- Four of these hold a steel cover on a rack unit. Two let go when an edge is pulled, and the other two then serve as its hinge. 16,000 a year, all alike.
- Datum: the hinge axis; "inward" is towards the cover's middle.
- Cover: 1.2 mm steel plus up to 0.1 mm of powder a face, its back 9.5 mm in front of the axis. Its edge has a notch 22.5 mm wide with the floor 3.4 mm outward of the axis, and a window 11 x 4 mm centred 11.75 mm inward.
- Bars: 6 mm round at the top edge; at the bottom, 6.2 mm pins between posts 23 mm apart.
- Release: 15 to 40 N for a pair.
- When the unit is full, the top bars can sit about 3 mm off the axis as the cover shuts.
- Room: 5.4 mm outward of the axis. Swung open by 180°, the clip must pass steel 16 mm behind the axis.

The clip has to be its own spring, snapped on and off by hand for years, so it is moulded in acetal. It is one section along the hinge axis, 22 mm wide, parted across the middle.

Two jaws, 1.3 mm thick, close on the bar with a 5.7 mm bore and a 4.9 mm mouth. A 6 mm bar spreads each by 0.55 mm and a 6.2 mm pin by 0.65 mm; the release force is to be tested. The slit behind the bore is only 1.6 mm wide, so the bar can't wedge it open. The lips flare to 8.8 mm and catch a bar 3 mm off the axis.

A saddle with a 1.4 mm slot straddles the cover's edge. The barb is on the front leg, because a pull on the jaws presses that leg against the cover. A bead on the rear leg stands 0.3 mm into the slot and takes up the play.

The front face is 12.3 mm from the axis, clear of the steel at 16 mm.

CAD program (FreeCAD, mm):

```python
"""Hinge clip. The hinge axis is z; the cover lies toward -x, its edge toward +y."""

from math import radians, sqrt, tan

import FreeCAD as App
import Part
from FreeCAD import Vector

COVER_T = 1.2
PIVOT_D = 6
CLIP_W, CLIP_H, CLIP_TOP, CLIP_T, CLIP_R, CLIP_DRAFT = 22, 19.5, 5, 1.5, 0.5, 0.5
COVER_GAP = 9.5  # from the axis to the back of the cover
COAT_ROOM = 0.1  # for the powder on each face and edge of the cover
CLIP_FACE = COVER_GAP + COVER_T + COAT_ROOM + CLIP_T
REAR_LEG, PINCH = 13.5, 0.3  # a bead at the foot of the rear leg presses on the cover
JAW_BORE, JAW_MOUTH, JAW_T = 5.7, 4.9, 1.3  # the jaws are moulded closer than the bar that they grip
JAW_SLIT, JAW_LAND = 1.6, 0.5  # the slit is too narrow for the bar to wedge it open
JAW_FLARE, JAW_LEAD = 8.8, 35  # the lips find the top bars when the unit is full
BARB_W, BARB_L, BARB_H, BARB_LAND, BARB_Z = 10, 3.5, 0.9, 0.5, -10

slot_front, slot_rear = CLIP_T - CLIP_FACE, COAT_ROOM - COVER_GAP
back, stem, rear_foot = slot_rear + CLIP_T, JAW_SLIT / 2 + JAW_T, CLIP_TOP - REAR_LEG
front_foot = CLIP_TOP - CLIP_H
nose = sqrt(JAW_BORE**2 - JAW_MOUTH**2) / 2 + JAW_LAND
tip = nose + (JAW_FLARE - JAW_MOUTH) / 2 / tan(radians(JAW_LEAD))
lip = JAW_MOUTH / 2 + JAW_T / 2
jaw_r = JAW_BORE / 2 + JAW_T
root = -sqrt((jaw_r + CLIP_R) ** 2 - (stem + CLIP_R) ** 2)  # centre of the fillets between stem and jaws
half = CLIP_W / 2
inset = half * tan(radians(CLIP_DRAFT))  # draft at the ends of the clip


def section(z, d):
    """Saddle, stem and round of the jaws at height z, with every wall drawn in by d."""
    k = (jaw_r - d) / (jaw_r + CLIP_R)
    jaw_x, jaw_y = k * root, k * (stem + CLIP_R)
    path = [
        ("line", CLIP_R - CLIP_FACE, front_foot + d),
        ("arc", d - CLIP_FACE, front_foot + CLIP_R),
        ("line", d - CLIP_FACE, CLIP_TOP - CLIP_R),
        ("arc", CLIP_R - CLIP_FACE, CLIP_TOP - d),
        ("line", back - CLIP_R, CLIP_TOP - d),
        ("arc", back - d, CLIP_TOP - CLIP_R),
        ("line", back - d, stem + CLIP_R),
        ("arc", back + CLIP_R, stem - d),
        ("line", root, stem - d),
        ("arc", jaw_x, jaw_y),
        ("arc", jaw_x, -jaw_y),
        ("arc", root, d - stem),
        ("line", back + CLIP_R, d - stem),
        ("arc", back - d, -stem - CLIP_R),
        ("line", back - d, rear_foot + CLIP_R),
        ("arc", back - CLIP_R, rear_foot + d),
        ("line", slot_rear + d, rear_foot + d),
        ("line", slot_rear + d, CLIP_TOP - CLIP_T + d),
        ("line", slot_front - d, CLIP_TOP - CLIP_T + d),
        ("line", slot_front - d, front_foot + d),
    ]
    edges = []
    start = Vector(slot_front - d, front_foot + d, z)
    tangent = None
    for kind, x, y in path:
        end = Vector(x, y, z)
        length = (end - start).Length
        chord = (end - start) * (1 / length)
        if kind == "arc":  # leaves the previous edge tangentially
            along = tangent.dot(chord)
            middle = start + (tangent + chord) * (length / 2 / (1 + along))
            edges.append(Part.Arc(start, middle, end).toShape())
            tangent = chord * (2 * along) - tangent
        else:
            edges.append(Part.LineSegment(start, end).toShape())
            tangent = chord
        start = end
    return Part.Wire(edges)


def slot(z, d):
    """Outline of the slit at height z, widened by d all round."""
    r = JAW_SLIT / 2 + d
    x1, x2 = back + JAW_SLIT / 2, -JAW_SLIT / 2
    a, b, c, e = Vector(x1, -r, z), Vector(x2, -r, z), Vector(x2, r, z), Vector(x1, r, z)
    return Part.Wire([
        Part.LineSegment(a, b).toShape(),
        Part.Arc(b, Vector(x2 + r, 0, z), c).toShape(),
        Part.LineSegment(c, e).toShape(),
        Part.Arc(e, Vector(x1 - r, 0, z), a).toShape(),
    ])


def drafted(points, height, draft):
    """Prism up from z = 0 on a convex, anticlockwise outline; a positive draft narrows it."""
    d = height * tan(radians(draft))
    n = len(points)
    bottom = [Vector(x, y, 0) for x, y in points]
    top = []
    for i in range(n):
        a = (bottom[i] - bottom[i - 1]).normalize()
        b = (bottom[(i + 1) % n] - bottom[i]).normalize()
        top.append(bottom[i] + (b - a) * (d / a.cross(b).z) + Vector(0, 0, height))
    outlines = [bottom + bottom[:1], top + top[:1]]
    for i in range(n):
        outlines.append([bottom[i - 1], bottom[i], top[i], top[i - 1], bottom[i - 1]])
    return Part.makeSolid(Part.makeShell([Part.Face(Part.makePolygon(o)) for o in outlines]))


# Saddle over the cover's edge
clip = Part.makeLoft([section(0, 0), section(half, inset)], True, True)
bead = Part.makeCone(
    CLIP_T / 2,
    CLIP_T / 2 - inset,
    half,
    Vector(slot_rear - PINCH + CLIP_T / 2, rear_foot + CLIP_T, 0),
)

# Two sprung jaws with flared lips
lips = drafted(
    [(0, lip), (0, -lip), (tip - JAW_T, -CLIP_TOP), (tip, -CLIP_TOP), (tip, CLIP_TOP), (tip - JAW_T, CLIP_TOP)],
    half,
    CLIP_DRAFT,
)
slit = Part.makeLoft([slot(0, 0), slot(half, inset)], True, True)
bore = Part.makeCone(JAW_BORE / 2, JAW_BORE / 2 + inset, half)
mouth = drafted(
    [(0, -JAW_MOUTH / 2), (PIVOT_D, -JAW_MOUTH / 2), (PIVOT_D, JAW_MOUTH / 2), (0, JAW_MOUTH / 2)],
    half,
    -CLIP_DRAFT,
)
flare_y = JAW_MOUTH / 2 + (PIVOT_D - nose) * tan(radians(JAW_LEAD))
flare = drafted(
    [(nose, JAW_MOUTH / 2), (nose, -JAW_MOUTH / 2), (PIVOT_D, -flare_y), (PIVOT_D, flare_y)],
    half,
    -CLIP_DRAFT,
)
clip = clip.fuse(bead).fuse(lips).cut(slit).cut(bore).cut(mouth).cut(flare)

# Barb that snaps into the cover's window: on the front leg, which a load on the jaws presses against the cover
inside, crest = slot_front - CLIP_T / 2, slot_front + BARB_H
barb = drafted(
    [
        (inside, BARB_Z),
        (inside, BARB_Z - BARB_L),
        (slot_front - COAT_ROOM, BARB_Z - BARB_L),
        (crest, BARB_Z - BARB_LAND),
        (crest, BARB_Z),
    ],
    BARB_W / 2,
    CLIP_DRAFT,
)

clip = clip.fuse(barb).removeSplitter()
result = clip.fuse(clip.mirror(Vector(0, 0, 0), Vector(0, 0, 1))).removeSplitter()
Part.show(result)
```
